- Job: the rotating axle of a direct-drive propeller motor. It joins the rotor's lid to two bearings and carries the propeller's lift.
- Datum: the lid's top face; depths run downward.
- Lid: aluminium, 6 mm thick, bore 11.97 mm with a 0.5 mm chamfer on top.
- Bearings: two of type 6901 (12 x 24 x 6 mm), with inner rings at depths of 12 to 18 and 31 to 37 mm. Spacers fill the gaps between lid and rings.
- An M5 x 10 screw with a 1.2 mm washer closes the stack from below and must clamp the inner rings.
- The propeller's hub sits on the lid, 5 mm thick, and has to be centred in its 15.05 mm bore.
- 108 N of lift; up to 5,200 rpm. Torque goes from lid to hub directly.
- Damp, dusty air; 2,400 a year.

With no torque to carry, the shaft is a tie rod that must run true. I turn it from 420 stainless, harden it so that the bearing seats don't fret, and grind it to 12 mm where the bearings and the lid sit. The lid's bore is 0.03 mm smaller, so it goes on with a press.

A head on top, 15 mm across and 2.5 mm high, does two jobs. It bears on the lid, so lift pulls on a shoulder and not on the press fit alone, and it centres the propeller's hub in its bore. A 0.5 mm fillet under it fits into the lid's chamfer.

The lower end stops about 0.3 mm short of the last inner ring. The screw's washer therefore meets the ring first and clamps the whole stack. The M5 thread is 11 mm deep in a 15 mm hole. Lift adds only 108 N / 14 mm² = 8 MPa to the screw.

The part in CadQuery (millimetres):

```python
"""Motor shaft. z runs upward, and the lid's top face, from which the depths are counted, lies at z = 39 (BELL_TOP)."""

import cadquery as cq

PITCH = {3: 0.5, 4: 0.7, 5: 0.8}
BEARING = (12, 24, 6)
BEARING_Z = (2, 21)
BELL_TOP = 39
SHAFT_HEAD = (15, 2.5)
SHAFT_SHORT = 0.3


def tapped(at, size, depth, thread):
    """A tapped hole."""
    d = size - PITCH[size]
    return (
        cq.Workplane("XZ", origin=at)
        .polyline([(0, -1), (size / 2, -1), (size / 2, thread), (d / 2, thread), (d / 2, depth - 0.3 * d), (0, depth)])
        .close()
        .revolve(360, (0, 0), (0, 1))
    )


SHAFT_END = BEARING_Z[0] + SHAFT_SHORT
SHAFT_BORE = tapped((0, 0, SHAFT_END), 5, 15, 11)

r, (head, high) = BEARING[0] / 2, SHAFT_HEAD
part = (
    cq.Workplane("XZ")
    .moveTo(0, SHAFT_END)
    .lineTo(r - 0.5, SHAFT_END)
    .lineTo(r, SHAFT_END + 0.5)
    .lineTo(r, BELL_TOP - 0.5)
    .tangentArcPoint((0.5, 0.5))
    .lineTo(head / 2, BELL_TOP)
    .lineTo(head / 2, BELL_TOP + high - 0.5)
    .lineTo(head / 2 - 0.5, BELL_TOP + high)
    .lineTo(0, BELL_TOP + high)
    .close()
    .revolve(360, (0, 0), (0, 1))
    .cut(SHAFT_BORE)
)

result = part
```
